- Right side wall and deck of a patrol robot's welded frame; 100 a year.
- Datum: x forward from the drive axis, y outward from the middle plane, z up from the ground.
- Wall's outer face at y 67. Through it: a 57.8 mm ring at x 0, z 132.1, with four M6 on 65 at 45 degrees; 12 mm post ends at x ±60.3, z 117.6 and x ±110, z 249.
- Welded inside: floor sheet (z 75 to 77.3), cross ribs, end walls at x ±290. Welded outside: a level stiffener over the ring (x ±70, z 178 to 180.3), which boxes in the wall with the ribs, and under each end of the deck a splash plate.
- Deck top at z 270. M5 nuts (x, y): (205,172), (-90,172), (-170,82), (-260,82). M4 nuts: (±55,114). M3 standoffs: x -155 and -255, y 100 and 160. M4 studs: (85,122), (275,122). M4 body screws: (266,148), (70,192), (-68,192), (-275,192), (-278,174).
- Windscreen begins at x 276.
- Loads: 650 N at each upper post. At the ring, 25 N m of drive torque, and 110 N m of tilting in a turn, which the cross ribs 63 mm in front and behind take up.
- Wheels at x ±175 throw spray; kerbs pass below.

Wall and deck are one sheet of S355, 2.28 mm thick, laser cut with a single bend. The deck then needs no weld along the wall, and it closes the wheel wells from above. The bend lies about 20 mm over the upper posts, so it stiffens the sheet where the 650 N enter.

The deck reaches out to y 200, which leaves metal round the outermost screws at 192. A small corner runs on to y 210, up to the windscreen.

The ring's opening is 58.2 mm with four notches, so the M6 screws pass through the same cut. Holes for pressed-in nuts and standoffs are 6.4, 5.4 and 4.2 mm. Every deck hole is filled by its screw, stud or nut, so spray stays below.

Between the axles the wall hangs 4 mm below the floor. Beyond them it ends level with the floor at z 75, so that it clears a kerb.

The part in build123d (millimetres):

```python
"""Side rail right: the left one mirrored. Here y runs to the robot's left, so this rail lies at negative y."""

import functools
import math
from build123d import *

SEAM = 1  # gap between two panels
PILLAR_X = 275  # side window meets windscreen
MAST_X = -215
HOOP_X = (205, -90)
STEEL = 2.28
BEND_R = 3
RAIL_X, RAIL_Y, WING_Y, DECK_Z, FLOOR_Z = 290, 67, 200, 270, 75
SIDE_BOLT_Y = 192
QUARTER_BOLT = (-278, 174)
SIDE_BOLT_AT = [(266, 148), (70, SIDE_BOLT_Y), (-68, SIDE_BOLT_Y), (-275, SIDE_BOLT_Y)]  # a driver passes the tyres to each
HOOP_BOLT_Y = 172
TRAY_FEET = [(85, 122), (275, 122)]
BOARD_AT = (205, 130)
BOARD_PITCH = (100, 60)
DRIVER_AT = (0, 114)
DRIVER_SIZE = (96, 62, 36)
EAR = 7  # from a module's wall to its screw
WHEEL_X = 175
WHEEL_D = 180
ARM_L = 180
ARM_Y = 96
ARM_DROP = math.degrees(math.acos(WHEEL_X / ARM_L))
PIVOT_Z = WHEEL_D / 2 + ARM_L * math.sin(math.radians(ARM_DROP))
STOP_R = 62
SHOCK_TOP = (110, 249)
REDUCER_PCD = 65
PILOT_D = 57.8
YOKE_BOLT = (45, 82)
DOWN = (Align.CENTER, Align.CENTER, Align.MAX)
SIDE_VIEW = Plane((0, 0, 0), x_dir=(1, 0, 0), z_dir=(0, -1, 0))  # sketches in (x, z)
FRONT_VIEW = Plane.YZ  # sketches in (y, z)


def figure(points, radius=0.0, grow=0.0):
    """A polygon with rounded corners, grown all round."""
    if sum(a[0] * b[1] - a[1] * b[0] for a, b in zip(points, [*points[1:], points[0]])) < 0:
        points = points[::-1]
    with BuildSketch() as shape:
        Polygon(*points, align=None)
        if radius:
            fillet(shape.vertices(), radius)
        if grow:
            offset(amount=grow)
    return shape.sketch


def prism(view, shape, start=-450.0, end=450.0):
    """A sketch run square to its view."""
    with BuildPart() as solid:
        with BuildSketch(view.offset(start)):
            add(shape)
        extrude(amount=end - start)
    return solid.part


def at(point, axis=(0, 0, 1), across=None):
    """The place at a point whose z runs along an axis and whose x runs across."""
    return Location(Plane(point, x_dir=across, z_dir=axis))


CLEAR = {2: 2.4, 3: 3.4, 4: 4.5, 5: 5.5, 6: 6.6}
CLINCH = {3: 4.2, 4: 5.4, 5: 6.4}  # holes for self-clinching nuts and standoffs


def bore(places, d, depth, lead=0.0):
    """Holes that go down from their places, with a lead-in."""
    with Locations(*places):
        Cylinder(d / 2, depth, align=DOWN, mode=Mode.SUBTRACT)
        if lead:
            Cone(d / 2, d / 2 + lead, lead, align=DOWN, mode=Mode.SUBTRACT)


def folded(line, t, radius=BEND_R):
    """The section of a sheet whose middle follows a line of square bends."""
    points = [Vector(p) for p in line]
    normals = [Vector(0, 0, 1).cross((b - a).normalized()) for a, b in zip(points, points[1:])]
    mitres = [normals[0], *(a + b for a, b in zip(normals, normals[1:])), normals[-1]]
    sides = [[p + m * s * t / 2 for p, m in zip(points, mitres)] for s in (-1, 1)]
    with BuildSketch() as section:
        Polygon(*((p.X, p.Y) for p in sides[0] + sides[1][::-1]), align=None)
        for k in range(1, len(points) - 1):
            left = normals[k - 1].cross(normals[k]).Z > 0
            for side, r in ((sides[left], radius), (sides[not left], radius + t)):
                fillet(section.vertices().sort_by_distance(side[k])[0], r)
    return section.sketch


def on_wall(x, z, y=RAIL_Y):
    """A place on the left rail's wall; its z points outward."""
    return at((x, y, z), (0, 1, 0), (1, 0, 0))


def arm_place(end):
    """A left swing arm, leading (1) or trailing (-1): x runs to the axle, y up."""
    drop = math.radians(ARM_DROP)
    return at((0, ARM_Y, PIVOT_Z), (0, -end, 0), (end * math.cos(drop), 0, -math.sin(drop)))


STOP_AT = (arm_place(1) * Pos(STOP_R, 0, 0)).position
POSTS = [on_wall(end * x, z) for x, z in ((STOP_AT.X, STOP_AT.Z), SHOCK_TOP) for end in (1, -1)]
BOARD_HOLES = list(GridLocations(*BOARD_PITCH, 2, 2))
WING_NUTS = {5: [*((x, HOOP_BOLT_Y) for x in HOOP_X), *((MAST_X + s * YOKE_BOLT[0], YOKE_BOLT[1]) for s in (1, -1))],  # thread: x, y on the left wing
             4: [(s * (DRIVER_SIZE[0] / 2 + EAR), DRIVER_AT[1]) for s in (1, -1)],
             3: [(p.position.X - BOARD_AT[0], p.position.Y + BOARD_AT[1]) for p in BOARD_HOLES]}


def pilot_hole():
    """Takes the sleeve's ring, with a notch for each of the reducer's screws."""
    with BuildSketch() as hole:
        Circle(PILOT_D / 2 + 0.2)
        for angle in (45, 135):
            SlotCenterToCenter(REDUCER_PCD, CLEAR[6], rotation=angle)
    return hole.sketch


@functools.cache
def make_side_rail_left():
    """Wall and wing; every hole in the wing is filled, so the wheel's spray stays below."""
    mid, deck = RAIL_Y - STEEL / 2, lambda points: [Pos(x, y, DECK_Z) for x, y in points]
    with BuildPart() as rail:
        add(prism(FRONT_VIEW, folded([(mid, FLOOR_Z - 4), (mid, DECK_Z - STEEL / 2), (WING_Y, DECK_Z - STEEL / 2)], STEEL), -RAIL_X, RAIL_X))
        add(prism(Plane.XY, figure([(PILLAR_X - 6, WING_Y), (RAIL_X, WING_Y), (PILLAR_X - SEAM, WING_Y + 10), (PILLAR_X - 6, WING_Y + 10)]), DECK_Z - STEEL, DECK_Z))  # up to the windscreen
        for s in (1, -1):  # beyond the axles the wall ends level with the floor, so that it clears a kerb
            add(prism(SIDE_VIEW, figure([(s * (WHEEL_X - 50), FLOOR_Z - 5), (s * WHEEL_X, FLOOR_Z), (s * (RAIL_X - 3), FLOOR_Z), (s * (RAIL_X + 1), FLOOR_Z + 4), (s * (RAIL_X + 1), FLOOR_Z - 5)])), mode=Mode.SUBTRACT)
        extrude(on_wall(0, PIVOT_Z) * pilot_hole(), amount=STEEL, dir=(0, -1, 0), mode=Mode.SUBTRACT)
        bore(POSTS, 12.2, STEEL)
        bore(deck([*SIDE_BOLT_AT, QUARTER_BOLT]), 5.5, STEEL)
        bore(deck(TRAY_FEET), CLEAR[4], STEEL)
        for size, points in WING_NUTS.items():
            bore(deck(points), CLINCH[size], STEEL)
    return rail.part


part = make_side_rail_left()

with BuildPart() as other:
    add(part.mirror(Plane.XZ))

result = other.part
```
